The hand holds a juicer's crank by this part, which has to spin freely on a 6.35 mm steel rod while pushed sideways with up to 61 N. The rod's straight end is 34.6 mm long, measured from where a bend of 7 mm centre-line radius finishes; a push-on washer, 11.4 mm across and 0.25 mm thick, bites the rod at 30.6 mm and keeps the part on. Neither the washer nor the rod's end may touch the palm. Expect wet, sticky hands and 60 °C washing-up water, for about 180,000 turns in a life, with 100,000 pieces a year.

PP runs on polished steel without grease and doesn't mind water. The bore is 6.6 mm at the inner end and opens to 7.1 mm with the core's draft. Over 29 mm of length, 61 N presses with only 61 / (6.35 × 29) = 0.33 MPa.

The inner mouth is widened to 8.4 mm for 3.5 mm. It reaches about 2 mm over the end of the bend, which keeps the bore clear of the curve, and its rim meets the bend as a shoulder. At the other end a pocket 7 mm deep takes the washer and leaves the rod's end 2.8 mm below the surface. The pocket is 12.4 mm wide at its floor and 12.6 mm at its open end. At its floor it clears the washer by 0.5 mm a side, while the bore there has 0.37 mm a side on the rod, so the bore takes a sideways push along its length and the washer's edge stays free. A pocket of 11.8 mm would clear the washer by only 0.2 mm a side, and the push would land on its thin edge, which would scrape the pocket's wall. The wider pocket leaves 1.3 mm of wall.

The outside is a rounded square that flares from 11.5 to 15.8 mm across flats over 39.5 mm, so wet fingers don't slide off. The wall beside the mouth stays about 1.6 mm, and beside the pocket 1.3 mm.

The part in CadQuery (millimetres):

```python
"""Grip, along Z from the rim of its inner mouth, which lies 2.1 mm before the end of the rod's bend."""

import cadquery as cq

ROD_D = 6.35
GRIP_L = 39.5
GRIP_SECTIONS = [(11.5, 3.5), (15.8, 5)]
GRIP_MOUTH = (4.2, 3.5)  # radius and depth; it keeps the bore off the crank's bend, which its rim meets as a shoulder
RETAINER_R = 5.7
RETAINER_DEEP = 7


def turned(*corners):
    """A body of revolution: corners (r, z) about Z."""
    return cq.Workplane("XZ").polyline(corners).close().revolve(360, (0, 0), (0, 1))


def grip_bore():
    r, seat = ROD_D / 2 + 0.12, GRIP_L - RETAINER_DEEP
    return turned(
        (0, 0),
        (GRIP_MOUTH[0], 0),
        (GRIP_MOUTH[0] - 0.1, GRIP_MOUTH[1]),
        (r, GRIP_MOUTH[1]),
        (r + 0.25, seat),
        (RETAINER_R + 0.5, seat),  # more play than the bore has on the rod, so that the washer's edge never bears
        (RETAINER_R + 0.6, GRIP_L),
        (0, GRIP_L),
    )


sections = [
    cq.Sketch().rect(flats, flats, angle=45).vertices().fillet(corner).moved(cq.Location((0, 0, z)))
    for z, (flats, corner) in zip((0, GRIP_L), GRIP_SECTIONS)
]

grip = (
    cq.Workplane("XY")
    .placeSketch(*sections)
    .loft()
    .faces("<Z")
    .edges()
    .fillet(0.8)
    .cut(grip_bore())
)

result = grip
```
